Two forks hold back weights in a hardness tester, and a cam at each end of a 12 mm selector shaft lifts one of them by a 6 mm pin; one design is to serve both ends, so we need 2,000 a year. At the knob's stations 0, 90 and 180°, where a detent holds the shaft with 0.22 N m, the pin above the right-hand cam must be up, up and down, and the pin below the left-hand cam up, down and down, where up means 23 mm from the shaft's axis and down at least 5 mm nearer. Measured outward from the bearing cheek's face, the pin begins at 9.5 mm and the next part stands at 15.5 mm, while the forks' pivots leave a radius of 24 mm free; a parked weight presses with up to 77 N, which must not turn the shaft, inside a closed frame.

With a 3 mm pin radius, a raised pin at 23 mm asks for a cam radius of 20 mm. The low radius is 13 mm, so the pin falls 7 mm where 5 would do, and 7 mm of metal remains round the bore.

The cam is high for one quarter turn and low for the opposite quarter, with smooth flanks between. One way round, this gives up, up, down; turned over on the other end, it gives up, down, down. One part therefore serves both forks. High and low parts are arcs about the shaft, so the 77 N points at the axis and has no lever to turn it. Each station uses the very end of an arc, though: 2° off towards the flank, the 77 N gains a lever of 7 × 23 × sin 2° / 16 = 0.35 mm. That is 0.03 N m, which the detent's 0.22 N m holds.

The lobe is 7 mm thick and bears on 5.7 mm of the pin. A hub, 22 mm across and 8 mm long, carries it out past the cheek and takes a 3 mm cross pin. With 0.2 mm of float at the cheek, the 15 mm length ends at 15.2 mm. Hub and bore are turned from C45 bar, then the lobe is milled.

The part in build123d (millimetres):

```python
"""Selector cam."""

from build123d import *

SELECTOR_D = 12
LOBE_R, LOBE_LIFT, LOBE_T, LOBE_HUB, LOBE_PIN = 13, 7, 7, (22, 8), (3, 20)
UP = (0, 0, 1)
RIGHT = (1, 0, 0)
ON_BASE = (Align.CENTER, Align.CENTER, Align.MIN)


def aim(at, way):
    """A place whose z points the given way."""
    return Plane(at, z_dir=way).location


def boss(d, at, way, length):
    with Locations(aim(at, way)):
        Cylinder(d / 2, length, align=ON_BASE)


def drill(d, at, way, depth):
    """At one place, or at a list of them."""
    with Locations(*(aim(p, way) for p in (at if isinstance(at, list) else [at]))):
        Cylinder(d / 2, depth, align=ON_BASE, mode=Mode.SUBTRACT)


def cross_drill(d, at, way, length):
    with Locations(aim(at, way)):
        Cylinder(d / 2, length, mode=Mode.SUBTRACT)


def lobe():
    """A quarter turn high, the opposite quarter low"""
    with BuildSketch(Plane.XY.offset(LOBE_HUB[1])) as sketch:
        Circle(LOBE_LIFT)
        Rectangle(LOBE_R, LOBE_R, align=Align.MIN, mode=Mode.INTERSECT)
        offset(amount=LOBE_R)
    return sketch.sketch


with BuildPart() as cam:
    extrude(lobe(), amount=LOBE_T)
    boss(LOBE_HUB[0], (0, 0, 0), UP, LOBE_HUB[1])
    drill(SELECTOR_D, (0, 0, 0), UP, LOBE_HUB[1] + LOBE_T)
    cross_drill(LOBE_PIN[0], (0, 0, LOBE_HUB[1] / 2), RIGHT, LOBE_HUB[0])

result = cam.part
```
